Each of a toy drawing robot's two arms starts at a lever inside the body, whose rod comes out through a slot. One design must serve both sides: 100,000 a year. Datum: the vertical shoulder axis, heights from the motor's mounting face.

- Motor shaft: 5 mm, with flats 3 mm apart over its last 6 mm, ending at +10. It gives 30 mN m and should bear no bending.
- Bearings: a 9.15 mm bore up to +5 and a 7.1 mm bore from +17 to +20.
- The rod's axis is at +10. A collar with a 7.75 mm keyed socket, 5.5 mm deep, starts 51 mm out and ends at 68 mm. Its key is underneath, about 3.1 mm wide.
- A light preload spring against the backlash of the motor's gearing, 3.6 mm across, hooks on at +12.2, 9.5 mm behind the axis.
- Body slot: 11.4 mm high, from +5.2 to +16.6, about 35 mm out. The lever swings 65 degrees, tilts up 2.4 mm there, and must keep fingers out; the body closes the slot's front end itself.
- A 67 N push on the collar's end, with the rod caught at the slot, must break nothing.

The push decides the rod. Caught at the slot, it bends under 67 x 33 = 2,200 N mm. A plain ABS rod of 7.6 mm would see 51 MPa and could break. I therefore mould the ABS over a 4 x 50 mm steel pin, which sees at most about 350 MPa.

The hub runs in both bores on journals of 9 and 7 mm, so the motor shaft only turns it. Its socket is slightly wide for the flats, and four small ribs are crushed in pressing, which takes out the play.

A curved shield on the rod closes the slot. Its outer band, 8 mm high, moves within the slot and leaves 2.6 mm above for the tilt. A taller backing of 13.4 mm covers the gaps from inside. The shield spans 152 degrees, so as the lever swings it covers the slot behind the rod to within about 2 mm, and ahead of it as far as the end that the body closes.

A short tail carries a post for the spring, and a groove at the rod's end takes the collar's key. The part is symmetrical about the rod, so it fits left and right.

CAD program (build123d, mm):

```python
"""Shoulder lever. Moulded over the steel pin in its rod.
z counts from the table, so the motor's mounting face lies at z = 45 (MOTOR_Z); x runs outward along the rod."""

import math
from build123d import *

WALL = 2
DRAFT = 1
LONG_DRAFT = 0.6  # on deep ribs, posts and bores
ARM_Z = 55
ROD_D = 7.6
GROOVE_W = 3.2
SPINE_D, SPINE_L = 4, 50  # an ISO 2338 pin is moulded into each shoulder rod: 67 N on the collar's end gives 310 MPa in it
SPINE_HOLDS, SPINE_HOLD_D, KEYWAY_TOP = (11, 26, 53.5), 2.4, -1.2  # where the mould holds it
COLLAR_AT = 51
ROD_SOCKET = 5.5
MOTOR_Z = 45
DECK_TOP = MOTOR_Z + WALL
BEARING_TOP, KEEPER_Z = 50, 62
HUB_D = 11
LOWER_JOURNAL_D = 9
UPPER_JOURNAL_D = 7
SHAFT_GRIP, CRUSH_RIBS = 0.08, (-1.1, 1.1)  # two ribs on each flat of a shaft's socket are crushed, by this much across
SHIELD_R, SHIELD_H, BACKING_R, BACKING_T, BACKING_H, SHIELD_ARC = 33.6, 8, 31.4, 1.4, 13.4, 152
TAIL_R, HOOK_PIN_D, SPRING_Z = 9.5, 2.4, 57.2
SPRING_D = 3.6
SHAFT_D = 5
SHAFT_L = 10
FLATS = 3
FLATS_L = 6
CUT = Mode.SUBTRACT
LOW = (Align.CENTER, Align.CENTER, Align.MIN)
tan, sin, cos = (lambda a, f=f: f(math.radians(a)) for f in (math.tan, math.sin, math.cos))


def spot(axis, u, v, w):
    """The point w along an axis; u and v are the other two coordinates in the order x, y, z."""
    return Vector(*{"x": (w, u, v), "y": (u, w, v), "z": (u, v, w)}[axis])


def post(d, root, tip, at=((0, 0),), axis="z", draft=DRAFT, mode=Mode.ADD):
    """Round bosses or holes, d across at the tip and wider toward the root or mouth."""
    length = abs(tip - root)
    planes = [Plane(spot(axis, u, v, root), z_dir=spot(axis, 0, 0, tip - root)) for u, v in at]
    add([Solid.make_cone(d / 2 + length * tan(draft), d / 2, length, p) if draft else Solid.make_cylinder(d / 2, length, p) for p in planes], mode=mode)


def slab(us, vs, root, tip, axis="z", draft=DRAFT, mode=Mode.ADD):
    """A rib or pocket that spans us and vs at the tip and is wider toward the root or mouth."""
    (u0, u1), (v0, v1), more = sorted(us), sorted(vs), abs(tip - root) * tan(draft)
    a, b = ([spot(axis, u, v, w) for u, v in ((u0 - g, v0 - g), (u1 + g, v0 - g), (u1 + g, v1 + g), (u0 - g, v1 + g))] for w, g in ((root, more), (tip, 0)))
    sides = [a, b, *([a[k - 1], a[k], b[k], b[k - 1]] for k in range(4))]
    add(Solid(Shell([Face(Wire.make_polygon(corners)) for corners in sides])), mode=mode)


def about(middle, size):
    return middle - size / 2, middle + size / 2


def turned(profile, mode=Mode.ADD):
    """A body of revolution about z through the corners (r, z)."""
    add(Solid.revolve(Face(Wire.make_polygon([(r, 0, z) for r, z in profile])), 360, Axis.Z), mode=mode)


def shaft_socket(face, low, spare):
    """A press fit on the stepper's 5 mm shaft with flats 3 mm apart; face is that of the motor's ears, and spare the room over the shaft's end."""
    flats, end, wide = face + SHAFT_L - FLATS_L + 0.2, face + SHAFT_L + spare, FLATS + 0.1
    post(SHAFT_D + 1.2, low, flats, mode=CUT)
    with BuildSketch(Plane.XY.offset(flats), mode=Mode.PRIVATE) as socket:
        Circle(SHAFT_D / 2 - 0.01)
        Rectangle(2 * SHAFT_D, wide, mode=Mode.INTERSECT)
    extrude(socket.sketch, end - flats, mode=CUT)
    for x in CRUSH_RIBS:
        for side in (-1, 1):
            slab(about(x, 0.6), (flats + 0.8, end + 0.1), side * (wide / 2 + 0.05), side * (FLATS - SHAFT_GRIP) / 2, "y", 60)


def spine_place():
    return Pos(HUB_D / 2, 0, ARM_Z) * Rot(0, 90, 0)


def groove(x0, x1, z, depth_to):
    """A groove in the underside of a rod along x, here for the collar's key."""
    slab((x0, x1), about(0, GROOVE_W), z - 5, depth_to, mode=CUT)


def make_rod_pin():
    with BuildPart() as pin:
        Cylinder(SPINE_D / 2, SPINE_L, align=LOW)
        chamfer(pin.edges().filter_by(GeomType.CIRCLE), 0.4)
    return pin.part


hub, low, high = HUB_D / 2, LOWER_JOURNAL_D / 2, UPPER_JOURNAL_D / 2
inner, top = BACKING_R - BACKING_T, KEEPER_Z - 0.2
with BuildPart(mode=Mode.PRIVATE) as end_draft:
    for way in (-1, 1):
        slab((inner - 2, SHIELD_R + 2), (-1, 1), ARM_Z + way * BACKING_H, ARM_Z)
with BuildPart() as lever:
    with BuildSketch(Plane.XZ.rotated((0, 0, -SHIELD_ARC / 2))):  # the shield: a band in the shell's slot, on a backing behind it
        upper = [(inner, 0), (inner + 0.1, BACKING_H / 2), (BACKING_R, BACKING_H / 2), (BACKING_R + 0.05, SHIELD_H / 2), (SHIELD_R - 0.1, SHIELD_H / 2), (SHIELD_R, 0)]
        Polygon(*((r, ARM_Z + h) for r, h in upper), *((r, ARM_Z - h) for r, h in upper[-2:0:-1]), align=None)
    revolve(axis=Axis.Z, revolution_arc=SHIELD_ARC)
    add([Rot(0, 0, way * SHIELD_ARC / 2) * Pos(0, way * 0.9) * end_draft.part for way in (-1, 1)], mode=CUT)
    turned([(0, DECK_TOP), (low - 0.4, DECK_TOP), (low, DECK_TOP + 0.4), (low, BEARING_TOP), (hub - 0.1, BEARING_TOP), (hub, ARM_Z), (hub - 0.12, top), (high, top), (high, top + 2.8), (high - 0.4, top + 3.2), (0, top + 3.2)])
    post(ROD_D, 0, COLLAR_AT + ROD_SOCKET, [(0, ARM_Z)], "x", 0)
    add(spine_place() * make_rod_pin(), mode=CUT)
    groove(COLLAR_AT + 0.2, COLLAR_AT + ROD_SOCKET + 1, ARM_Z, ARM_Z + KEYWAY_TOP)
    for way in (-1, 1):
        post(SPINE_HOLD_D, ARM_Z + way * ROD_D, ARM_Z + way, [(x, 0) for x in SPINE_HOLDS], mode=CUT)
    slab((-TAIL_R - 2, -hub + 1), (-2, 2), SPRING_Z - SPRING_D / 2 - 0.2, ARM_Z - 3, draft=0)
    post(HOOK_PIN_D - 0.1, ARM_Z - 1, top, [(-TAIL_R, 0)], draft=LONG_DRAFT)
    post(4.2, top + 3.2, MOTOR_Z + SHAFT_L + 1.8, mode=CUT)
    shaft_socket(MOTOR_Z, DECK_TOP, 0.4)

result = lever.part
```
